Cutting oil runs back along a flat tank to a pump that draws 100 l/min. Put something across the tank that keeps chips wider than about 3 mm away from the pump.

The tank is folded from 3 mm steel. Inside it is 494 mm wide and 207 mm deep, with 3 mm radii where floor meets walls. Oil normally stands about 120 mm deep. A cover plate lies on the rim, so nothing may reach up to it. Fine sludge settles on the floor and should stay on the chip side. The piece stays in the tank for good and gets scraped clean by hand. One per machine, 24 machines a year.

A flat slotted plate is enough, cut in one pass by laser. I use 2 mm stainless 304, because it can't be repainted once it is in the tank and scraping would soon strip paint.

It spans the full 494 mm, and its lower corners are rounded by 3 mm to sit in the tank's bends. At 202 mm high it stops 5 mm short of the rim.

The slots are 2 x 65 mm, in two rows of 38. The lowest 42 mm stays solid as a dam for sludge. The lower row ends at 107 mm, so it is covered at the normal level. Alone it offers 38 x 2 x 65 = 4,940 mm², and 100 l/min passes at 0.34 m/s. When it clogs, the oil rises and runs through the upper row. Slots at 12 mm pitch leave 10 mm bars, stiff enough for a scraper.

CAD program (build123d, mm):

```python
"""Coolant screen.

z is up from the tank's underside, so the inner floor is at z = 3. y runs across the tank, counted from the axis of the machine's work table."""

from build123d import *

X = Vector(1, 0, 0)
Y = Vector(0, 1, 0)
CUT = Mode.SUBTRACT
PLATE = 3
TANK_Y = (-1200, -700)
TANK_TOP = 210


def middle(span):
    return (span[0] + span[1]) / 2


def within(span, margin):
    return span[0] + margin, span[1] - margin


def outline(plane, points):
    """A closed sketch through (u, v), or (u, v, radius) at a round corner."""
    with BuildSketch(plane) as sketch:
        Polygon(*[tuple(p)[:2] for p in points], align=None)
        for u, v, r in (p for p in points if isinstance(p, tuple) and len(p) == 3 and p[2]):
            fillet(sketch.vertices().sort_by_distance((u, v, 0))[0], r)
    return sketch.sketch


def across(axis, at):
    """The sketch plane square to an axis: (y, z) for X, (x, z) for Y, (x, y) for Z."""
    return Plane.YZ.offset(at) if axis is X else Plane.XZ.offset(-at) if axis is Y else Plane.XY.offset(at)


near, far = within(TANK_Y, PLATE)
with BuildPart() as screen:  # keeps chips from the pump
    with BuildSketch(across(X, 0)) as blank:
        add(outline(Plane.XY, [(near, PLATE, PLATE), (far, PLATE, PLATE), (far, TANK_TOP - 5), (near, TANK_TOP - 5)]))
        with Locations((middle(TANK_Y), TANK_TOP / 2 + 10)), GridLocations(12, 75, 38, 2):
            Rectangle(2, 65, mode=CUT)
    extrude(blank.sketch, 2, dir=X)

result = screen.part
```
